Six equal segments in a ring grip a hollow tool shank and pull it into a lathe spindle. We need 2,400 a year.

Depths are from the spindle's front face, tool clamped.
- **Tool:** a 24 mm groove narrows over a 45° shoulder to a 21 mm bore, reached at 21.6 mm.
- **Drawbar:** its 12 mm stem widens forward from 23 mm deep, at 35° to the axis, to 20.4 mm diameter. It pulls with up to 35 kN, shared by the six. For release it moves 2.2 mm forward, and the segments must then pass the tool's bore. Its 25 mm body, with a 3 mm root radius at the stem, then reaches 35.8 mm.
- **Pocket:** 27.3 mm diameter from 32.8 to 35.5 mm deep, open to 23.4 mm in front. The segments are held here and rock.
- **O-ring:** 16 x 1.5 mm, around all six at 31.2 mm, closes them.

Expect coolant, chips and 100,000 clampings.

Each segment is a small lever: a foot in the pocket, a leg through the tool's bore and a claw in its groove. The claw reaches radius 11.6 mm and must drop below 10.5. The drawbar's release gives 2.2 x tan 35° = 1.5 mm.

Its working faces lie flat on the shoulder and the drawbar when a tool is clamped. Without friction, one claw takes 35 / tan 35° / 6 = 8.3 kN on about 9.1 x 1.1 mm, or 830 MPa. That asks for hardened steel, and S7 is also tough.

A ring is turned, hardened, ground, then slit and wire-cut into six. The slits are 2.5 mm wide between the claws, since closing by 1.5 mm narrows them by as much. Between the feet only 0.3 mm is cut, so they close up and rock on each other. The foot's bore opens at 45° to the rear; left straight, it would strike the drawbar's root radius. A half-round groove holds the O-ring.

The model, in FreeCAD:

```python
"""Segment, in its place in the spindle: z rises to the rear, and the spindle's front face lies at z = -59 (NOSE)."""

import math
import FreeCAD as App
import Part
from FreeCAD import Vector

NOSE = -59
TOOL_BORE = 21
TOOL_GROOVE = 24
TOOL_SHOULDER = 21.6
STEM_D = 12
WEDGE_ANGLE = 35
WEDGE_START = -36
SEGMENTS, SLIT, SLIT_R, KERF, FOOT_R, GRIP = 6, 2.5, 0.6, 0.3, 13.5, (9.8, 8)  # GRIP: the radii between which a claw lies on the wedge
CLAW_R, LEG_R = TOOL_GROOVE / 2 - 0.4, TOOL_BORE / 2 - 0.4
FOOT_BORE = STEM_D + 1  # the feet close and rock on each other, clear of the stem's root
STEP = -23.5
LIP = -26.2
KEEPER_D = 30
BAND = LIP - 1.6
BAND_W = 1.6


def on_wedge(r):
    return r, WEDGE_START - (r - STEM_D / 2) / math.tan(math.radians(WEDGE_ANGLE))


def on_shoulder(r):
    return r, NOSE + TOOL_SHOULDER + TOOL_BORE / 2 - r


CLAW_END, FOOT_FRONT, FOOT_BACK = on_wedge(GRIP[0])[1], LIP + 0.2, STEP - 0.25
SEGMENT_OUT = [(CLAW_R - 1, CLAW_END), (CLAW_R, CLAW_END + 1), on_shoulder(CLAW_R), on_shoulder(LEG_R), (LEG_R, FOOT_FRONT), (FOOT_R, FOOT_FRONT), (FOOT_R, FOOT_BACK - 0.2), (FOOT_R - 0.2, FOOT_BACK)]
SEGMENT_IN = [*map(on_wedge, GRIP), (GRIP[1], WEDGE_START - 1), (FOOT_BORE / 2, BAND), (FOOT_BORE / 2, FOOT_FRONT), (FOOT_BORE / 2 + FOOT_BACK - FOOT_FRONT, FOOT_BACK)]

O = Vector(0, 0, 0)
Z = Vector(0, 0, 1)

points = [Vector(r, 0, z) for r, z in SEGMENT_OUT + SEGMENT_IN[::-1]]
profile = Part.Face(Part.makePolygon(points + points[:1]))
# round groove of the O-ring
groove = Part.makeCircle(BAND_W / 2, Vector(LEG_R + 0.1, 0, BAND), Vector(0, -1, 0))
profile = profile.cut(Part.Face(Part.Wire(groove)))
segment = profile.rotated(O, Z, -180 / SEGMENTS).revolve(O, Z, 360 / SEGMENTS)

kerf = Part.makeBox(KEEPER_D, KERF, -NOSE, Vector(-KEEPER_D / 2, -KERF / 2, NOSE))
for side in (1, -1):
    segment = segment.cut(kerf.rotated(O, Z, side * 180 / SEGMENTS))

slit = Part.makeBox(KEEPER_D, SLIT, -NOSE, Vector(0, -SLIT / 2, FOOT_FRONT + NOSE))
slit = slit.makeFillet(SLIT_R, [e for e in slit.Edges if e.BoundBox.XLength > 1])
for side in (1, -1):  # room for the claws to close
    segment = segment.cut(slit.rotated(O, Z, side * 180 / SEGMENTS))

result = segment.removeSplitter()
Part.show(result)
```
